We need the uprights that carry the upper deck of a disinfection robot over its base plate. Four stand at the corners of a 270 × 170 mm rectangle, 800 a year. The deck's underside is 190 mm above the plate's top face. The plate is 6 mm thick and the deck 5 mm; both have a 6.6 mm hole on each post's axis, and M6 × 20 screws are our standard there. At 154 mm up, each post passes through a 22 mm hole in a thin cover. Just above that a laser scanner looks out between the posts, so they should hide little and not glare. About 20 kg rests on the deck. A push on the mast adds 55 N m, which puts about 160 N more on a post.

The length is fixed at 190 mm, and all four must match or the mast leans. Round bar faced at both ends in a lathe gives that simply, so the post is turned from 6061-T6.

I choose 20 mm diameter. It passes the 22 mm hole with 1 mm all round and leaves a broad ring of end face round the 6.6 mm holes to clamp on. Strength does not decide: 50 N of weight and 160 N from the push, over the 286 mm² left round the thread, is under 1 MPa.

Each end is tapped M6, 17 mm deep, in a hole drilled 3 mm deeper. An M6 × 20 screw reaches 14 mm in through the plate and 15 mm through the deck, so it never bottoms. The rims have 0.5 mm chamfers, so no burr lifts the seat. A black powder coat keeps the post from glaring at the scanner. Both end faces and both threads are masked and stay bare: the coat is nearly 0.1 mm thick, which would clog the threads and make the four lengths uneven.

The part in build123d (millimetres):

```python
"""Frame post."""

from functools import cache
from build123d import *

lead_in = 0.5
plate_t = 6
plate_z = 90
bay_z = plate_z + plate_t
deck_z = 286
post_d, post_l, post_thread = 20, deck_z - bay_z, 17
STAND = (Align.CENTER, Align.CENTER, Align.MIN)


@cache
def make_frame_post():
    with BuildPart() as post:
        Cylinder(post_d / 2, post_l, align=STAND)
        chamfer(post.edges().filter_by(GeomType.CIRCLE), lead_in)
        for end in (Pos(0, 0, post_l), Rot(180, 0, 0)):
            with Locations(end):
                Hole(3, post_thread)
                Hole(2.5, post_thread + 3)
    return post.part


result = make_frame_post()
```
